- Moving iron of a solenoid: pulled forward, it pushes a pin that shifts a hydraulic spool.
- Datum: its flat front face at rest, backward positive.
- Runs in a honed 23 mm tube full of oil, on two bought split guide rings 23 x 19.9 x 4 of bronze-filled PTFE.
- A 5.9 mm pin bears on the middle of the front. A brass stop is 3 mm ahead.
- Behind it, a fixed plug's face is at 36. The armature is pushed back by up to 3 mm and must not touch the plug.
- A spring 7 mm across, 16 long as fitted, stands between the armature and a 10 mm plunger head at 36. This head must also be able to push the armature.
- Pull about 130 N when hot.
- Oil must pass from end to end.
- 40,000 a year.

The iron should fill the tube without rubbing on it. It is turned and ground to 22.7 mm from 11SMnPb30, a low-carbon steel that carries flux well and cuts fast. That leaves 0.15 mm all round, kept by the guide rings in two grooves of 19.9 mm, 4.1 wide, centred at 8 and 24.

With a length of 32 there are 4 mm to the plug, 1 more than the backward travel. The spring's seat is 7.5 mm across and 12 deep, which gives the spring its 16 mm. The 10 mm plunger head can't enter it, so it lands on the back face.

Two slots, 3 wide and 4 deep, run the full length for the oil. The ring grooves are only 1.4 deep, so 2.6 mm of each slot stays open under the rings.

CAD program (CadQuery, mm):

```python
"""Armature."""

import cadquery as cq

TUBE_BORE = 23
ARMATURE_D, ARMATURE_L, ARMATURE_EDGE, SLOT_W, SLOT_DEPTH = TUBE_BORE - 0.3, 32, 0.2, 3, 4
BAND_SEAT_D = 19.9
BAND_SEAT_W = 4.1
BAND_Z = (8, 24)
BIAS_SEAT_D = 7.5
BIAS_SEAT = 12


def ring(outside, bore, length):
    return cq.Workplane("XY").circle(outside / 2).circle(bore / 2).extrude(length)


def rod(d, length, edge):
    return cq.Workplane("XY").circle(d / 2).extrude(length).edges("%CIRCLE").chamfer(edge)


seat = ring(TUBE_BORE, BAND_SEAT_D, BAND_SEAT_W)
armature = rod(ARMATURE_D, ARMATURE_L, ARMATURE_EDGE)
for z in BAND_Z:  # seats of the guide rings
    armature = armature.cut(seat.translate((0, 0, z - BAND_SEAT_W / 2)))

# seat of the bias spring
armature = armature.faces(">Z").workplane(origin=(0, 0, ARMATURE_L)).hole(BIAS_SEAT_D, BIAS_SEAT)

# oil slots, which pass under the rings
slots = (
    cq.Workplane("XY")
    .pushPoints([(0, ARMATURE_D / 2), (0, -ARMATURE_D / 2)])
    .rect(SLOT_W, 2 * SLOT_DEPTH)
    .extrude(ARMATURE_L)
)
armature = armature.cut(slots)

result = armature
```
